The post lets a truck's hand tiller swivel ±45° and dip 30°. Datum: swivel axis, on the post's underside; x forward, z up, mm.
- Deck: two 25 mm bushes below. Circlip 25 x 1.2, upper face at z -44.4; M8 magnet screw in the lower end at -49.5.
- Screw heads on the deck reach z 1.3, on an 84 circle, 10.5 across.
- Tiller stem: 25 thick, with a 1 mm bush flange each side, on a 10 mm pin at x 34, z 47. Its tail rests at z 32. Its leg hangs in front and stops against a face at x 19.
- A 20 mm spring plunger pushes the leg along x at z 20; its bore ends at x -24.
- Two M8 x 1 switches face the tail from both sides at x -23, z 57.
- A 6 mm stop pin points down at x -30.
- The tiller's head dips close over the front.
- Load: 300 N on the grips, 190 out. 300 a year.

The swivel needs a round, true journal, and everything above it is slots and holes. So the post is turned in one piece from S355 bar, then milled, and reamed and tapped in a jig.

The journal is 24.94, for free running in the bushes. Leaning on the grips gives 300 N × 190 mm = 57 N m, or 37 MPa where the journal meets the body.

The underside starts as a 70 mm foot, 3 high. Only above that does the body widen to 98, so it passes over the screw heads.

A slot 27.4 wide takes the stem and its bush flanges with 0.4 of play. Its floor at z 32 is the upper stop. In front of x 19 the slot runs right down, and that wall is the lower stop, so neither end needs an added part.

Flats at ±25 leave cheeks 11.3 thick, which carry the pin and give the switches' nuts a seat. The top tapers to 78 to let the head dip.

The part in OpenSCAD (millimetres):

```openscad
// Tiller post.

$fn = 192;

DECK_Z = 975;
DECK_T = 6;
POST_D = 98;
POST_Z = 977;
POST_H = 67;
POST_FLOOR = 32;
POST_SHANK = 25;
POST_SHANK_L = 49.5;
POST_STOP_R = 30;
POST_STOP_D = 6;
// diameter and height: the foot passes the hub's screws, and the head swings over the crown
POST_FOOT = [70, 3];
POST_CROWN = [78, 16];
POST_FLAT = 25;
HINGE_X = 34;
HINGE_Z = 47;
HINGE_D = 10;
STEM_T = 25;
HINGE_BUSH = [HINGE_D, 12, 18, 1, 10];
HINGE_PLAY = 0.4;
TILLER_SWITCH_AT = [-57, 10];
SWITCH_D = 8;
NOSE_DROP = 27;
POST_WALL = 19;
CUP_D = 20;
CUP_END = -24;
CUP_Z = HINGE_Z - NOSE_DROP;
HUB_L = 47;
HUB_WELL = 16;
TILLER_BUSH = [25, 28, 35, 1.5, 15];  // bore, outside, flange, its thickness, length
TILLER_SHIM = [25.1, 35, 1];
WAVE_FITTED = 1.9;
MAGNET_SCREW = [8, 10];
PIN_TIGHT = 0.03;
PITCH = 1.25;  // M8, ISO 261
eps = 0.01;

BUSH_FACE = DECK_Z - DECK_T - HUB_L + HUB_WELL - TILLER_BUSH[3] - POST_Z;  // of the lower bush's flange
POST_CLIP = BUSH_FACE - 2 * TILLER_SHIM[2] - WAVE_FITTED + 0.1;
POST_JOURNAL = POST_SHANK - 0.06;
POST_SLOT = STEM_T + 2 * HINGE_BUSH[3] + HINGE_PLAY;
SWITCH_X = HINGE_X + TILLER_SWITCH_AT[0];
SWITCH_Z = HINGE_Z + TILLER_SWITCH_AT[1];

// diameter and height
POST_PROFILE = [
    [0, -POST_SHANK_L],
    [POST_JOURNAL - 2, -POST_SHANK_L],
    [POST_JOURNAL, -POST_SHANK_L + 1],
    [POST_JOURNAL, POST_CLIP - 1.3],  // groove to DIN 471
    [23.9, POST_CLIP - 1.3],
    [23.9, POST_CLIP],
    [POST_JOURNAL, POST_CLIP],
    [POST_JOURNAL, 0],
    [POST_FOOT[0] - 1, 0],
    [POST_FOOT[0], 0.5],
    POST_FOOT,
    [POST_D - 2, POST_FOOT[1]],
    [POST_D, POST_FOOT[1] + 1],
    [POST_D, POST_H - POST_CROWN[1]],
    [POST_CROWN[0], POST_H],
    [0, POST_H]
];

// A round piece, from the diameters and heights of its section.
module turned(profile) {
    rotate_extrude()
        polygon([for (p = profile) [p[0] / 2, p[1]]]);
}

// Goes down from the origin.
module hole(diameter, depth) {
    translate([0, 0, -depth])
        cylinder(d = diameter, h = depth + eps);
}

module blind_thread(size, pitch, depth) {
    hole(size, depth);
    hole(round((size - pitch + 0.01) * 10) / 10, depth + 3 * pitch);
}

difference() {
    turned(POST_PROFILE);

    // slot for the stem, open to the foot in front of the wall
    translate([-POST_D, -POST_SLOT / 2, POST_FLOOR])
        cube([2 * POST_D, POST_SLOT, POST_H]);
    translate([POST_WALL, -POST_SLOT / 2, -eps])
        cube([POST_D, POST_SLOT, POST_H + 2 * eps]);

    // for the switches' nuts
    for (s = [0, 1])
        mirror([0, s, 0])
            translate([-POST_D, POST_FLAT, POST_FLOOR])
                cube([2 * POST_D, POST_D, POST_H]);

    // switches
    translate([SWITCH_X, POST_FLAT, SWITCH_Z])
        rotate([-90, 0, 0])
            hole(SWITCH_D, 2 * POST_FLAT + eps);

    // magnet's screw
    translate([0, 0, -POST_SHANK_L])
        rotate([180, 0, 0])
            blind_thread(MAGNET_SCREW[0], PITCH, MAGNET_SCREW[1] + 3);

    // hinge pin
    translate([HINGE_X, POST_FLAT, HINGE_Z])
        rotate([-90, 0, 0])
            hole(HINGE_D - PIN_TIGHT, 2 * POST_FLAT + eps);

    // cup
    translate([POST_WALL, 0, CUP_Z])
        rotate([0, 90, 0])
            hole(CUP_D, POST_WALL - CUP_END);

    // stop pin
    translate([-POST_STOP_R, 0, POST_FLOOR])
        hole(POST_STOP_D - PIN_TIGHT, POST_FLOOR + eps);
}
```
